The needle lift of a sampler needs something to interrupt two optical forks, one near each end of its travel.

It is fixed on the flat side of the moving arm, under the heads of two M4 screws that are already there, 14 mm apart on a horizontal line. The forks stand behind, with their 6 mm wide slots upright. The slot's floor is 18.5 mm behind the rear screw and its mouth 13 mm behind it. The middle of the slot is 0.5 mm outside the arm's face.

With the arm parked at the top, the upper beam lies 5 mm above the screws' line and must just switch there. At the bottom of the stroke the lower beam is 3 mm below that line and must be safely covered. Nothing loads the piece, but it passes wiring closely and must not bend or rust. 150 a year.

The slot's middle is only 0.5 mm off the arm's face, so a flat strip 1 mm thick runs exactly in the centre with 2.5 mm free on each side. No bend is needed.

The upper fork sets the height. Its beam is 5 mm above the screws when it has to switch, so the strip reaches 5 mm up. Made symmetrical, it is 10 mm high and covers the lower beam by 2 mm at the bottom. It also cannot be fitted upside down.

The tip stops 1 mm short of the slot's floor, 17.5 mm behind the rear screw, and so reaches 4.5 mm into the fork. The strip is 37.5 mm long in all, with two 4.5 mm holes.

Stainless 304 stays stiff at this thickness and needs no coating. It is laser-cut with 1 mm corners and tumbled, so no burr can catch a lead.

CAD program (CadQuery, mm):

```python
"""Lift flag, drawn flat: x runs forward from the needle's axis, y up from the screws' line.

The needle's axis is 143 mm ahead of the rear screw, so that screw's hole is at x = -143 and the tip in the fork at x = -160.5.
"""

import cadquery as cq

CLEAR = {3: 3.4, 4: 4.5, 5: 5.5, 6: 6.6}
vial_circle = 160
fork_floor = 5.5
tower_front = -261
tower_depth = 80
tower_rear = tower_front - tower_depth
needle_x = -vial_circle
spine_t = 8
seat_depth = 1
back_spacer_l = 6
spine_x = tower_rear + back_spacer_l
web_x = spine_x + spine_t
rail_x = web_x - seat_depth
block_h = 13
carriage_l = 32
screw_x = rail_x + block_h + carriage_l / 2
carriage_side_xs = -4, 10
blade_root_xs = [screw_x + dx - needle_x for dx in carriage_side_xs]
flag_t, flag_h = 1, 10
flag_tip = web_x + fork_floor + 1 - needle_x


flag = (
    cq.Workplane("XY")
    .box(blade_root_xs[1] + 6 - flag_tip, flag_h, flag_t, centered=(False, True, False))
    .translate((flag_tip, 0, 0))
    .edges("|Z")
    .fillet(1)
    .faces(">Z")
    .workplane(origin=(0, 0, 0))
    .pushPoints([(x, 0) for x in blade_root_xs])
    .hole(CLEAR[4])
)

result = flag
```
